Our pool cleaner's filters catch leaves and sand in a mesh bag. For fine dust, down to 50 microns, the owner should be able to add a second layer and take it out again to wash.

It lies between the bag and the plastic frame that the bag is stretched over. Measured from the frame's centre, the flat end it rests on is 134.8 x 323.4 mm. The bag is 135 x 323.6 inside, and deep enough to leave 1 mm between its mesh and that flat end. The frame is a grid of 21 windows, each about 42 x 44 mm, with 2 mm ribs. Water passes from the bag toward the frame at up to 0.05 bar.

Chlorinated water to 36 °C. Each cleaner takes two, 40,000 a year, and they will be sold as spares, so keep them cheap.

The water presses this layer onto the frame's ribs, so it needs no frame of its own. At 0.05 bar each window loads it with about 9 N, shared by the ribs round it.

I use polyester needle felt rated at 50 microns. It catches dust through its thickness, where a single fine mesh would hold it only on the surface, and it can be rinsed. It is 1 mm thick, so the bag still goes over it.

The piece is 134.6 x 323.2 mm. That is 0.1 mm inside the frame's edge all round, so it covers every window without folding up against the bag's sides. The corners have a radius of 2.9 mm.

A plain outline with no holes or seams can be die-cut in one stroke, which suits a cheap spare. It is the same both ways round, so the owner can't fit it wrongly.

The model, in OpenSCAD:

```openscad
// Fine insert.

$fn = 96;

FRAME_HALF = [66.6, 160.9];
FRAME_R = 2;
FRAME_BEAD = 0.9;
INSERT_T = 1;

INSERT_HALF = [for (h = FRAME_HALF) h + FRAME_BEAD - 0.2];
INSERT_R = FRAME_R + FRAME_BEAD;

module fine_insert() {
    linear_extrude(INSERT_T)
        offset(r = INSERT_R)
            square([for (h = INSERT_HALF) 2 * (h - INSERT_R)], center = true);
}

fine_insert();
```
